What it does: closes the rear of a battery tray on a worn training machine and keeps two packs from sliding out.

- Datum: centre of the tray's mouth; x sideways, z up, depth measured rearward.
- Tray mouth: 222 wide, 86 high, flat.
- Packs: 92 wide, 54 high, 0.72 kg each, centred at x ±48, z 0. They stand 27 mm out of the mouth.
- Two pockets in the mouth at x ±100, each 11.6 wide, 15.5 deep, from z −6 to +6.5. An M4 × 10 screw enters each from below, 7.5 mm inside the mouth, through 5 mm of tray.
- Load: a knock of 5 g, about 35 N from each pack.
- Indoors, wiped down; opened only to change packs. No sharp edges, as people brush against it.
- 40 a year.

At 40 a year a hollow, rounded shell with ribs and tongues is best printed in PA12 powder: no mould, and no draft to allow for. It is painted so that it wipes clean.

The shell is 212 × 74 mm, so it sits inside the tray's outline all round. It bulges about 40 mm rearward, over packs that stand out 27 mm. Walls are 3 mm and the side edges are rounded.

Two ribs behind each pack, 50 mm apart and 3 mm thick, end 2 mm short of it. They carry the 35 N into the rear wall. The print varies by about 0.3 mm and a wrapped pack by about 0.5 mm, 0.8 mm together. Ribs that ended exactly at the pack would leave a short one loose, and a long one would hold the lid off the mouth, where its screws may miss their inserts. With the 2 mm, the gap comes out between 1.2 and 2.8 mm. Soft foam 3 mm thick fills it at either end, and still gives when the pack is long. The packs' designer is asked for a strip of it, 60 × 20 mm, stuck across the middle of each pack's rear face, on spare packs too.

Two tongues, 10.6 × 12 mm, reach 15 mm into the tray's pockets with 0.5 mm to spare at the sides. Each has a hole from below for a heat-set M4 insert, because a screw cut straight into nylon would wear its thread at pack changes. The screws stay hidden under the tray.

The model, in CadQuery:

```python
"""Battery lid. The centre of the tray's mouth is at (0, -200, -31); z points up and -y to the rear."""

import cadquery as cq

PACK_WALL = 3
INSERT_LENGTH = {3: 5, 4: 6}
TRAY_Y = -200
LID_HALF = 106
LID_BOLT_X = 100
LID_TONGUE = (5.3, 15, 6)
LID = [(TRAY_Y, 6), (-236, 6), (-240, -38), (-231, -68), (TRAY_Y, -68)]
CELL_PACK, CELL_PACK_X, CELL_PACK_Z, CELL_PACK_Y = (92, 68, 54), 48, -31, -159
PACK_GAP = 2  # from a pack to the lid's ribs; 3 mm of soft foam on the pack fills it


def both(*values):
    return [way * v for v in values for way in (-1, 1)]


LID_BOLTS = [(x, TRAY_Y + LID_TONGUE[1] / 2) for x in both(LID_BOLT_X)]
LID_SEAT_Z = CELL_PACK_Z - LID_TONGUE[2]

back, (half, length, rise) = CELL_PACK_Y - CELL_PACK[1] - PACK_GAP, LID_TONGUE

# side view, rounded and hollowed from the mouth
lid = (
    cq.Workplane("YZ")
    .workplane(offset=-LID_HALF)
    .polyline(LID)
    .close()
    .extrude(2 * LID_HALF)
    .edges("|X and (not >Y) and (not <Y)")
    .fillet(6)
    .edges("|X and <Y")
    .fillet(30)
    .faces("<X or >X")
    .edges("not >Y")
    .fillet(5)
    .faces(">Y")
    .shell(-PACK_WALL)
)

# tongues that bolt to the tray
tongues = (
    cq.Workplane("XZ", origin=(0, TRAY_Y + length, 0))
    .pushPoints([(x, CELL_PACK_Z) for x in both(LID_BOLT_X)])
    .rect(2 * half, 2 * rise)
    .extrude(length + 12)
)

# ribs that hold the packs in
ribs = (
    cq.Workplane("XZ", origin=(0, back, 0))
    .pushPoints([(x, CELL_PACK_Z + 3) for x in both(CELL_PACK_X - 25, CELL_PACK_X + 25)])
    .rect(3, 30)
    .extrude(8)  # they end within the rear wall
)

inserts = (
    cq.Workplane("XY", origin=(0, 0, LID_SEAT_Z))
    .pushPoints(LID_BOLTS)
    .circle(5 / 2)
    .extrude(INSERT_LENGTH[4] + 2)
)

result = lid.union(tongues).union(ribs).cut(inserts)
```
